This casing closes a servomotor's rear and carries bearing, brake and connectors; stations run rearward from its front face, angles counterclockwise from the right, seen from behind. It takes a 131.96 mm spigot 5.5 mm deep, four M6 clamping screws (143 mm circle, 30° and every 90°), a 110 mm brake seated at 73 mm (three M6, 94 mm circle, 30°, 150°, 270°; its 51.96 mm pilot enters the bearing's seat by 2 mm and traps the bearing), a 52 mm bearing from 75 to 90 mm with a 0.3 mm shim behind, and at 94 mm an encoder coupling (two M3, 74 mm apart, level) and a cover (124.9 mm pilot 3 mm long, four M4, 136 mm circle, 60° and every 90°), while a connector plate sits on top, centred at 59 mm, its underside 73.5 mm above the axis (M4 with a sealing coat, 68 × 48 mm), with leads rising 18.5 mm left and 17.5 mm right of centre. Gaskets, 0.8 mm thick when squeezed, lie on the front face and under cover and plate. A protective earth lug is screwed down at 83.5 mm (M4, 6.5 mm left of centre, 58 mm above the axis); its lead and the encoder's cable come forward to the connectors through 8 mm holes. It bears 48 N m from the brake and 400 N at the bearing, hot and splashed; 5000 are needed yearly.

So many seats on one body call for a die casting in A380, with a slide for the connector pad. Joint faces and the seats of brake and bearing get 0.5 mm of machining stock. The register's bore gets only 0.2 to 0.3 mm a side and the cover's pilot bore 0.3 to 0.4 mm, so the casting must be centred within 0.1 mm when it is chucked.

The register, brake seat and bearing seat all open to the front, so one chucking can turn them true to each other. A 4.5 mm wall at 74 mm separates the brake's room from the encoder's. The brake's screws pass through it from behind, and the bearing's hub stands on it. The shoulder lies at 90.3 mm, which leaves room for the shim.

The outer wall grows with draft from about 3 mm at the register to 5 mm at the bearing wall. Beside the clamping screws it is only 2.1 mm at the front. Seven ribs, each 16 mm wide, end at 5.5 mm and stop the spigot. The eighth place, at the top, stays open for the leads. They leave through two windows, 23 × 28 and 13 × 20 mm, inside a raised sealing rim. Three of the pad's four threads break through to the inside and lie outside the gasket, so there the screws' sealing coat must keep splashes out.

CAD program (CadQuery, mm):

```python
"""Rear housing."""

from math import cos, hypot, radians, sin, tan
import cadquery as cq

FRAME = 140
HALF = FRAME / 2
LOBE_PCD, LOBE_R, LOBE_ANGLE, LOBE_ROOT = 141, 10, 30, 1.5
TIE_ANGLES = [LOBE_ANGLE + 90 * k for k in range(4)]
COVER_ANGLES = [90 - LOBE_ANGLE + 90 * k for k in range(4)]
LOBE_ANGLES = TIE_ANGLES + COVER_ANGLES
FLAT_W = LOBE_PCD * sin(radians(LOBE_ANGLE))
TIE_PCD = 143  # housing screws
M6_CLEAR = 6.6
M6_CBORE_D, M6_CBORE = 11, 7
PITCH = {3: 0.5, 3.5: 0.6, 4: 0.7, 5: 0.8, 6: 1, 8: 1.25}
LEAD = 0.5  # lead-in chamfers
STOCK, DRAFT, PARTING_STEP = 0.5, 0.6, 0.2  # die castings: machining stock, draft on the long outer walls, step at the parting
REAR_AT = 226
REAR_END = 320
SEATED = 0.8
WEDGE_POCKET_D = 4
REGISTER_L = 5.5
RING_BORE_D = 126.5
REAR_REGISTER_D = 132
REAR_L, REAR_PARTING = REAR_END - REAR_AT, 74
REAR_SKIN, REAR_RIM, REAR_WALL_T = 4.2, 6.2, 4.5
REAR_RIB_ANGLES, REAR_RIB_R, REAR_RIB_T = (0, 45, 135, 180, 225, 270, 315), RING_BORE_D / 2, 16
REAR_ROOM_CUT, TIE_BOSS_R, COVER_BOSS_R, REAR_HUB_D = 38, 9, 6.5, 61
REAR_BEARING, REAR_BEARING_AT, REAR_SHOULDER_D = (25, 52, 15), 301, 45  # 6205
BEARING_SHIM = (42, 51.8, 0.3)  # DIN 988 42 x 52, chosen in steps of 0.05 to fill the room behind the bearing's outer ring
LOBE_POCKET_PCD, LOBE_POCKET_D, PAD_POCKET = 149, 5, (39.7, 62.5)
BRAKE_SEAT_AT, BRAKE_SEAT_D = 299, 106
ARM_PCD, ARM_BOSS_D = 74, 8
WIRE_HOLE_Y = 58
WIRE_HOLE_D = 8
EARTH_SCREW = (-6.5, WIRE_HOLE_Y)
EARTH_BOSS_D = 9
EARTH_BOSS_H = 5
PAD_W, PAD_L, PAD_H = 78, 61, 3.5
PAD_RIM, PAD_RECESS, PAD_LAND_R = 4, 2.5, 8
POWER_WINDOW, SIGNAL_WINDOW = (283, 23, 28), (288, 13, 20)  # station, width, length
COVER_PCD = 136
COVER_PILOT_D = 125
COVER_PILOT_H = 3
COVER_STOP_R, COVER_STOP_W = 58.5, 6  # the pilot bottoms on four ribs
PLATE_AT = 285
PLATE_SCREW_GRID = (68, 48)
PAD_TOP = HALF + PAD_H - SEATED
POWER_X = -18.5
SIGNAL_X = 17.5
BRAKE_D = 110
BRAKE_PCD = 94
BRAKE_MOUNT_ANGLES = (30, 150, 270)


def slope(length, angle):
    return length * tan(radians(angle))


def polar(r, angle):
    return r * cos(radians(angle)), r * sin(radians(angle))


def on_circle(diameter, angles):
    return [polar(diameter / 2, a) for a in angles]


def corners(w, h, centre=(0, 0)):
    return [(centre[0] + i * w / 2, centre[1] + j * h / 2) for i, j in ((1, 1), (-1, 1), (-1, -1), (1, -1))]


def level(z):
    return cq.Workplane("XY", origin=(0, 0, z))


def pad(z=0):
    """The pad's top, y toward the shaft end"""
    return cq.Workplane(cq.Plane(origin=(0, PAD_TOP + z, 0), xDir=(1, 0, 0), normal=(0, 1, 0)))


def placed(tool, points, on):
    """Copies of a tool at points of a workplane."""
    return on.pushPoints(points).eachpoint(lambda loc: tool.val().moved(loc), True)


def turned(*points):
    """A closed half section through (r, z), revolved about the shaft."""
    return cq.Workplane("XZ").polyline(points).close().revolve(360, (0, 0, 0), (0, 1, 0))


def rounded(w, h, r):
    return cq.Sketch().rect(w, h).vertices().fillet(r).reset()


def lobed(grow=0):
    """The body's section, grown or shrunk all round."""
    return (
        cq.Sketch()
        .circle(HALF + grow - 0.01)
        .rect(FRAME + 2 * grow, FLAT_W)
        .rect(FLAT_W, FRAME + 2 * grow)
        .push(on_circle(LOBE_PCD, LOBE_ANGLES))
        .circle(LOBE_R + grow)
        .reset()
        .clean()
        .rect(FRAME + 2 * grow, FRAME + 2 * grow, mode="i")
        .clean()
        .vertices()
        .filter(lambda v: hypot(v.Center().x, v.Center().y) < HALF + grow + 0.1)
        .fillet(LOBE_ROOT - grow)
        .reset()
    )


def core_pin(d, length, draft=1.5):
    """A tapered pin, d across where it leaves the die at z = 0; a negative length points down."""
    return turned((0, 0), (d / 2, 0), (d / 2 - slope(abs(length), draft), length), (0, length))


def tapped(d, thread, through=False, spare=3):
    """A tapped hole down from z = 0; a blind one is drilled some pitches deeper and ends in the drill's point."""
    core, deep = (d - PITCH[d]) / 2, thread + spare * PITCH[d]
    end = [(0, -thread)] if through else [(core, -thread), (core, -deep), (0, -deep - slope(core, 20))]
    return turned((0, 0), (d / 2, 0), (d / 2, -thread), *end)


def register_seat(d, depth):
    """A turned seat that opens at z = 0, with its lead-in."""
    return [(0, -2 * STOCK), (d / 2 + LEAD, -2 * STOCK), (d / 2 + LEAD, 0), (d / 2, LEAD), (d / 2, depth), (0, depth)]


def faced(z, way):
    """All stock beyond the face at z."""
    return level(z).circle(FRAME).extrude(way * 10)


TIE_HOLES = on_circle(TIE_PCD, TIE_ANGLES)
COVER_HOLES = on_circle(COVER_PCD, COVER_ANGLES)


def wedge_pin():
    """Cores out the lobe beside the connector pad"""
    return core_pin(WEDGE_POCKET_D, -3 * WEDGE_POCKET_D, 3)


BRAKE_SEAT, REAR_WALL_END = BRAKE_SEAT_AT - REAR_AT, REAR_PARTING + REAR_WALL_T
REAR_SHOULDER, REAR_HUB_END = REAR_BEARING_AT + REAR_BEARING[2] + BEARING_SHIM[2] - REAR_AT, REAR_L - 1
REAR_SEAT_TURNED = [(REAR_BEARING[1] / 2 + LEAD, BRAKE_SEAT), (REAR_BEARING[1] / 2, BRAKE_SEAT + LEAD), (REAR_BEARING[1] / 2, REAR_SHOULDER),
                    (REAR_SHOULDER_D / 2, REAR_SHOULDER), (REAR_SHOULDER_D / 2, REAR_HUB_END + STOCK)]
BRAKE_HOLES, ARM_HOLES = on_circle(BRAKE_PCD, BRAKE_MOUNT_ANGLES), on_circle(ARM_PCD, (0, 180))
PAD_HOLES = corners(*PLATE_SCREW_GRID, (0, REAR_AT - PLATE_AT))
PAD_THREAD, COVER_THREAD, ARM_THREAD = 9.5, 11, 8
EARTH_SEAT, COVER_STOP = REAR_WALL_END + EARTH_BOSS_H, REAR_L + SEATED - COVER_PILOT_H


def pad_window(x, station, width, length):
    return (
        cq.Workplane("XZ", origin=(x, PAD_TOP + STOCK, station - REAR_AT))
        .placeSketch(rounded(width, length, 5))
        .extrude(10, taper=3)
    )


def pad_recess():
    """A recess inside the pad's sealing rim"""
    recess = (
        cq.Sketch()
        .rect(PAD_W - 2 * PAD_RIM, PAD_L - 2 * PAD_RIM)
        .push(corners(*PLATE_SCREW_GRID))
        .circle(PAD_LAND_R, mode="s")
        .reset()
        .clean()
        .vertices()
        .fillet(1.5)
        .reset()
    )
    return (
        cq.Workplane("XZ", origin=(0, PAD_TOP + STOCK, PLATE_AT - REAR_AT))
        .placeSketch(recess)
        .extrude(PAD_RECESS + STOCK, taper=5)
    )


def rear_housing_core():
    """The room for the brake, with ribs whose ends stop the spigot that enters from the front"""
    seat = REAR_BEARING[1] / 2 - STOCK
    core = (
        level(-STOCK)
        .placeSketch(lobed(-REAR_SKIN))
        .extrude(REAR_PARTING + STOCK, taper=1)
        .union(placed(core_pin(M6_CLEAR + 3.4, REAR_PARTING + STOCK, 1), TIE_HOLES, level(-STOCK)))
        .union(placed(core_pin(9, REAR_WALL_T - 0.5, 10), on_circle(COVER_PCD + 2, COVER_ANGLES), level(REAR_PARTING)))
    )
    spread = 2 * slope(REAR_PARTING, 1)
    rib = (
        cq.Workplane("XY", origin=(REAR_RIB_R + 3, 0, REGISTER_L - STOCK))
        .rect(6, REAR_RIB_T)
        .workplane(offset=REAR_PARTING)
        .rect(6 + spread, REAR_RIB_T + spread)
        .loft(ruled=True)
    )
    for angle in REAR_RIB_ANGLES:
        core = core.cut(rib.rotate((0, 0, 0), (0, 0, 1), angle))
    core = core.cut(turned((0, BRAKE_SEAT - STOCK), (BRAKE_SEAT_D / 2, BRAKE_SEAT - STOCK), (BRAKE_SEAT_D / 2 + 1.5, REAR_PARTING), (0, REAR_PARTING)))
    hub = turned((0, BRAKE_SEAT - 1), (seat, BRAKE_SEAT - 1), (seat - 0.5, REAR_SHOULDER - STOCK),
                 (REAR_SHOULDER_D / 2 - STOCK, REAR_SHOULDER - STOCK), (REAR_SHOULDER_D / 2 - STOCK - 0.3, REAR_HUB_END), (0, REAR_HUB_END))
    return core.union(hub.edges(cq.selectors.RadiusNthSelector(2)).fillet(0.8))


def rear_room():
    """Behind the bearing wall, between the bosses of the screws"""
    depth = REAR_L + STOCK - REAR_WALL_END

    def outline(grow):
        a = HALF - REAR_RIM + grow
        b = HALF - REAR_RIM - REAR_ROOM_CUT + slope(grow, 22.5)
        return [(a, b), (b, a), (-b, a), (-a, b), (-a, -b), (-b, -a), (b, -a), (a, -b)]

    room = (
        level(REAR_WALL_END)
        .polyline(outline(0))
        .close()
        .workplane(offset=depth)
        .polyline(outline(slope(depth, 2.5)))
        .close()
        .loft(ruled=True)
        .faces("<Z")
        .edges()
        .fillet(1)
    )
    for holes, r in ((TIE_HOLES, TIE_BOSS_R), (COVER_HOLES, COVER_BOSS_R)):
        room = room.cut(placed(core_pin(2 * r, depth, 2.5), holes, level(REAR_WALL_END)))
    return room


def rear_housing_casting():
    end = REAR_L + STOCK
    front = (
        cq.Workplane("XY")
        .placeSketch(lobed(-PARTING_STEP))
        .extrude(REAR_PARTING + STOCK, taper=DRAFT)
        .rotate((0, 0, 0), (1, 0, 0), 180)
        .translate((0, 0, REAR_PARTING))
    )
    rear = level(REAR_PARTING).placeSketch(lobed()).extrude(end - REAR_PARTING, taper=1.1)
    connector_pad = (
        pad(-6)
        .center(0, REAR_AT - PLATE_AT)
        .placeSketch(rounded(PAD_W + 0.5, PAD_L + 0.5, 2))
        .extrude(6 + STOCK, taper=3)
    )
    casting = front.union(rear).union(connector_pad)

    # Room behind the bearing wall, with the hub, the cover's stops and the bosses for torque arm and earth screw
    casting = (
        casting.cut(rear_room())
        .union(turned((0, REAR_WALL_END), (REAR_HUB_D / 2 + 1.8, REAR_WALL_END), (REAR_HUB_D / 2 + 0.6, REAR_WALL_END + 1.2),
                      (REAR_HUB_D / 2, REAR_HUB_END), (0, REAR_HUB_END)))
        .union(placed(core_pin(ARM_BOSS_D + 0.5, end - REAR_WALL_END, 2), ARM_HOLES, level(REAR_WALL_END)))
        .union(level(REAR_WALL_END).rect(ARM_PCD, 5).extrude(REAR_HUB_END - REAR_WALL_END - 2, taper=2))
        .union(
            level(REAR_WALL_END)
            .polarArray(COVER_STOP_R + COVER_BOSS_R / 2, COVER_ANGLES[0], 360, 4)
            .rect(COVER_BOSS_R, COVER_STOP_W)
            .extrude(COVER_STOP + STOCK - REAR_WALL_END, taper=2)
        )
        .union(placed(core_pin(EARTH_BOSS_D, EARTH_BOSS_H, 3), [EARTH_SCREW], level(REAR_WALL_END)))
        .cut(rear_housing_core())
    )

    # Ways for the cables
    casting = (
        casting.cut(pad_window(POWER_X, *POWER_WINDOW))
        .cut(pad_window(SIGNAL_X, *SIGNAL_WINDOW))
        .cut(placed(core_pin(WIRE_HOLE_D, -REAR_WALL_T - 3, 3), [(SIGNAL_X, WIRE_HOLE_Y), (POWER_X, WIRE_HOLE_Y)], level(REAR_WALL_END + 0.5)))
    )

    # Cored holes
    return (
        casting.cut(placed(core_pin(M6_CBORE_D - 0.6, -M6_CBORE), TIE_HOLES, level(end)))
        .cut(placed(core_pin(M6_CLEAR - 0.6, REAR_PARTING - end), TIE_HOLES, level(end)))
        .cut(placed(core_pin(2.8, -8.5), COVER_HOLES, level(end)))
        .cut(placed(core_pin(LOBE_POCKET_D, -3 * LOBE_POCKET_D, 3), on_circle(LOBE_POCKET_PCD, COVER_ANGLES[1:]), level(end)))
        .cut(placed(wedge_pin(), [PAD_POCKET], level(end)))
        .cut(pad_recess())
        .cut(placed(core_pin(2.8, -6.5), PAD_HOLES, pad(STOCK)))
    )


housing = (
    rear_housing_casting()
    .cut(faced(0, -1))
    .cut(faced(REAR_L, 1))
    .cut(turned(*register_seat(REAR_REGISTER_D, REGISTER_L)))
    .cut(turned((0, BRAKE_SEAT - 1), (BRAKE_D / 2, BRAKE_SEAT - 1), (BRAKE_D / 2, BRAKE_SEAT), *REAR_SEAT_TURNED, (0, REAR_HUB_END + STOCK)))
    .cut(level(REAR_L).circle(COVER_PILOT_D / 2).circle(BRAKE_D / 2).extrude(COVER_STOP - REAR_L))
    .cut(pad().rect(2 * PAD_W, 3 * REAR_L).extrude(1))
    .cut(placed(tapped(4, PAD_THREAD, spare=2), PAD_HOLES, pad()))
    .cut(level(REAR_L).pushPoints(TIE_HOLES).circle(M6_CBORE_D / 2).extrude(-M6_CBORE))
    .cut(level(REAR_L).pushPoints(TIE_HOLES).circle(M6_CLEAR / 2).extrude(REAR_PARTING - REAR_L))
    .cut(placed(tapped(4, COVER_THREAD), COVER_HOLES, level(REAR_L)))
    .cut(placed(tapped(3, ARM_THREAD), ARM_HOLES, level(REAR_L)))
    .cut(placed(tapped(4, EARTH_SEAT - REAR_PARTING, through=True), [EARTH_SCREW], level(EARTH_SEAT)))
    .cut(level(REAR_WALL_END).pushPoints(BRAKE_HOLES).circle(M6_CLEAR / 2).extrude(BRAKE_SEAT - REAR_WALL_END))
)

result = housing
```
